A piston rod has to turn two pinions as it moves. The datum is the height of the pinion axes, on the rod's centre line.

The axes lie 10.35 mm to either side. The pinions have module 0.5, 20° pressure angle, pitch radius 7 mm, tip diameter 15 mm and teeth 5 mm wide. With the piston at the top, its underside is at +19.2 mm; it has a socket 5.0 mm in diameter and 2.4 mm deep, and an M3 screw comes through from above. From there everything moves 6.35 mm down.

A fixed bush with a lip seal, bore 5.0 mm, sits from +8.9 to +12.85 mm. Below it is a hole of 8 mm down to +7.7 mm, and from there a pocket 5.8 mm wide, in which the pinions run. The rod goes in from below and must also come out that way, between the pinions.

The piston pushes with 128 N and pulls with 115 N. Air on the seal side carries condensate. We make 1,000 a year.

Condensate and a sliding seal ask for a hard stainless steel, so the rod is 420, hardened through to 46 HRC, ground on the seal land and passivated. It is turned from bar; then the head is milled square and both racks are cut.

The land is 4.95 mm in diameter. It starts at the foot of the bush with the piston at the top, so the seal never leaves it. A 30° cone on the upper end opens the lip at assembly. That end fills the piston's socket and has an M3 thread. Around the thread 12 mm² of steel remains, and the pull of 115 N gives 9 MPa.

The pitch lines lie 3.35 mm from the centre. The head is 7.7 mm across the teeth, 5 mm thick and 11 mm long, which covers the 6.35 mm stroke with at least 1.5 mm beyond the pinion axes at either end. Above it the rod is at most 4.95 mm thick, so it passes the 5.7 mm between the pinions' tips. With the piston at the top, the last 0.15 mm of the head stands in the 8 mm hole. A tooth gap on either side narrows it there to 5.45 mm, which makes 7.4 mm over the corners.

The model, in CadQuery:

```python
"""Rack rod. The pinion axes, the brief's datum, are at z = 18.3."""

from math import pi, radians, tan
import cadquery as cq

DRILL_POINT = 140
PITCH = {2: 0.4, 3: 0.5, 5: 0.8}


def tapped(d, full, mouth):
    """A blind thread that is full to that depth: the bottoming tap's lead runs 1.5 pitches further, and the drill 1.5 more."""
    return d, full + 1.5 * PITCH[d], d - PITCH[d], full + 3 * PITCH[d], mouth


SEAL_LEAD, SEAL_LEAD_ANGLE = 0.25, 30
PISTON_Z = 37.5
PISTON_SOCKET = 2.4
BUSH_BORE = 5.0
MODULE = 0.5
TEETH = 28
PRESSURE_ANGLE = 20
PITCH_R, TOOTH_PITCH = MODULE * TEETH / 2, pi * MODULE
AXIS_X, AXIS_Z = 10.35, 18.3
ROD_D, ROD_NECK_D, ROD_NECK_TOP = BUSH_BORE - 0.05, 4.5, 27.2  # it passes between the pinions, to come out downward
ROD_PITCH_X, ROD_RACK_W = AXIS_X - PITCH_R, 5.0
ROD_GAPS = [AXIS_Z + k * TOOTH_PITCH for k in range(-2, 6)]
ROD_TOP = PISTON_Z + PISTON_SOCKET
ROD_HOLE = tapped(3, 4.5, 3.2)


def point_length(d):
    return d / 2 / tan(radians(DRILL_POINT / 2))


def turned(outline):
    """A solid of revolution about z from (radius, z) corners."""
    return cq.Workplane("XZ").polyline(outline).close().revolve(360, (0, 0, 0), (0, 1, 0))


def bored(d, depth, drill, drill_depth, mouth):
    """What a bore takes out below z = 0."""
    r, core = d / 2, drill / 2
    return turned([(0, 0), (mouth / 2, 0), (r, r - mouth / 2), (r, -depth), (core, -depth),
                   (core, -drill_depth), (0, -drill_depth - point_length(drill))])


def tooth_gap():
    """The corners of a rack's gap about its pitch line y = 0, open toward +y."""
    slope, half = tan(radians(PRESSURE_ANGLE)), TOOTH_PITCH / 4
    root, top = -1.25 * MODULE, 1.2 * MODULE
    return [(-half - root * slope, root), (half + root * slope, root), (half + top * slope, top), (-half - top * slope, top)]


r, neck = ROD_D / 2, ROD_NECK_D / 2
lead = SEAL_LEAD / tan(radians(SEAL_LEAD_ANGLE))

rack = (
    cq.Workplane("XY", origin=(0, 0, ROD_GAPS[0]))
    .box(2 * (ROD_PITCH_X + MODULE), ROD_RACK_W, ROD_GAPS[-1] - ROD_GAPS[0], centered=(True, True, False))
)
gaps = cq.Workplane("XZ")
for z in ROD_GAPS:
    for side in (-1, 1):
        gaps = gaps.polyline([(side * (ROD_PITCH_X + y), z + x) for x, y in tooth_gap()]).close()
gaps = gaps.extrude(ROD_RACK_W, both=True)

shank = turned([(0, ROD_GAPS[-1]), (neck, ROD_GAPS[-1]), (neck, ROD_NECK_TOP), (r, ROD_NECK_TOP),
                (r, ROD_TOP - lead), (r - SEAL_LEAD, ROD_TOP), (0, ROD_TOP)])

result = rack.cut(gaps).union(shank).cut(bored(*ROD_HOLE).translate((0, 0, ROD_TOP)))
```
